The heel leaf of a prosthetic foot is split lengthwise by a 3 mm slot, and its two sides rise and fall separately by up to 6 degrees. A divider in two halves keeps them from rubbing; this is the right half.

- It sits on the leaf's upper face, which is convex to a radius of 156 mm along the foot and straight across. That seat runs at least 30 mm forward and 16 mm back from the divider's middle.
- Each side of the leaf is 24 mm wide there and at least 5 mm thick. The divider must not show through the sole.
- The mirrored left half sits across the slot and must stay free of this one.
- It must not peel off when one side rises.
- No weight rests on it.
- It meets rain, sweat and grit from -10 to 60 °C.
- 1,500 right halves a year.

With no weight to carry, the half only has to stay between the moving sides and give when they touch. Polyurethane rubber pressed in a mould does that.

The underside is hollowed to the leaf's 156 mm radius, so the glue film is even. The pad is 27 mm long before its bowed front edge, and a little under 18 mm wide. It is about 2 mm thick at the outer edge and rises toward the slot, where a shallow groove runs along it.

A lip 1.3 mm thick and 24 mm long hangs 4.5 mm into the slot and lines this side's wall. It gives the glue a second face at right angles to the first, which resists peeling, and it stops short of the sole. The inner face stands 0.15 mm off the slot's centre, so 0.3 mm remains between the two halves and neither drags the other along.

The model, in FreeCAD:

```python
"""Heel wedge."""

import FreeCAD as App
import Part
from FreeCAD import Vector

HEEL_TAIL = ((156, 12), (48, -39))
WEDGE_ARC = 6  # degrees; the crown is swept twice this each way from the middle, past both ends of the pad
WEDGE_LENGTH, WEDGE_WIDTH = 28, 35.5
WEDGE_EDGE_T, WEDGE_CROWN_T = 2, 3.5
WEDGE_ANGLE = 1.5
WEDGE_NOSE, WEDGE_CORNER_R = 2.5, 1
GROOVE_R, GROOVE_DEPTH = 3, 0.5
WEDGE_SLIT = 0.3
LIP_T, LIP_LENGTH, LIP_DEPTH = 1.3, 24, 4.5  # lines the wall of the heel's slot
FAR = 100
WEDGE_SEAT_R = HEEL_TAIL[0][0]


def make_heel_wedge():
    """The right half. The two are a divider, which keeps the heel's halves from rubbing, and carry no load. Origin over the slot, on the heel spring's upper face."""
    half_l, half_w = WEDGE_LENGTH / 2, WEDGE_WIDTH / 2
    origin, y_axis = Vector(0, 0, 0), Vector(0, 1, 0)

    rim = WEDGE_SEAT_R + WEDGE_EDGE_T
    left, right = Vector(0, -half_w - 1, rim - 0.2), Vector(0, half_w + 1, rim - 0.2)
    low_left, low_right = Vector(0, -half_w - 1, rim - 10), Vector(0, half_w + 1, rim - 10)
    crown = Part.Face(Part.Wire([
        Part.Arc(left, Vector(0, 0, WEDGE_SEAT_R + WEDGE_CROWN_T), right).toShape(),
        Part.makeLine(right, low_right),
        Part.makeLine(low_right, low_left),
        Part.makeLine(low_left, left),
    ]))
    wedge = crown.rotated(origin, y_axis, -2 * WEDGE_ARC).revolve(origin, y_axis, 4 * WEDGE_ARC)
    groove_centre_r = WEDGE_SEAT_R + WEDGE_CROWN_T + GROOVE_R - GROOVE_DEPTH
    wedge = wedge.cut(Part.makeTorus(groove_centre_r, GROOVE_R, origin, y_axis))
    wedge = wedge.translated(Vector(0, 0, -WEDGE_SEAT_R)).rotated(origin, y_axis, -WEDGE_ANGLE)

    a, b = Vector(half_l - 1, half_w, -10), Vector(-half_l, half_w, -10)
    c, d = Vector(-half_l, -half_w, -10), Vector(half_l - 1, -half_w, -10)
    outline = Part.Face(Part.Wire([
        Part.makeLine(a, b),
        Part.makeLine(b, c),
        Part.makeLine(c, d),
        Part.Arc(d, Vector(half_l - 1 + WEDGE_NOSE, 0, -10), a).toShape(),
    ]))
    pad = outline.extrude(Vector(0, 0, 20))
    corners = [e for e in pad.Edges if abs(e.CenterOfMass.z) < 1e-6 and abs(e.Length - 20) < 1e-6]
    pad = pad.makeFillet(WEDGE_CORNER_R, corners)
    wedge = wedge.common(pad)

    wedge = wedge.cut(Part.makeCylinder(WEDGE_SEAT_R, FAR, Vector(0, -FAR / 2, -WEDGE_SEAT_R), y_axis))

    lip_r = LIP_T + WEDGE_SLIT / 2
    x = LIP_LENGTH / 2 - lip_r
    slot = Part.Face(Part.Wire([
        Part.makeLine(Vector(-x, -lip_r, 0.5), Vector(x, -lip_r, 0.5)),
        Part.Arc(Vector(x, -lip_r, 0.5), Vector(x + lip_r, 0, 0.5), Vector(x, lip_r, 0.5)).toShape(),
        Part.makeLine(Vector(x, lip_r, 0.5), Vector(-x, lip_r, 0.5)),
        Part.Arc(Vector(-x, lip_r, 0.5), Vector(-x - lip_r, 0, 0.5), Vector(-x, -lip_r, 0.5)).toShape(),
    ]))
    wedge = wedge.fuse(slot.extrude(Vector(0, 0, -LIP_DEPTH - 0.5))).removeSplitter()

    right_side = Part.makeBox(FAR, FAR, FAR, Vector(-FAR / 2, -FAR - WEDGE_SLIT / 2, -FAR / 2))
    return wedge.common(right_side).removeSplitter()


result = make_heel_wedge()
Part.show(result)
```
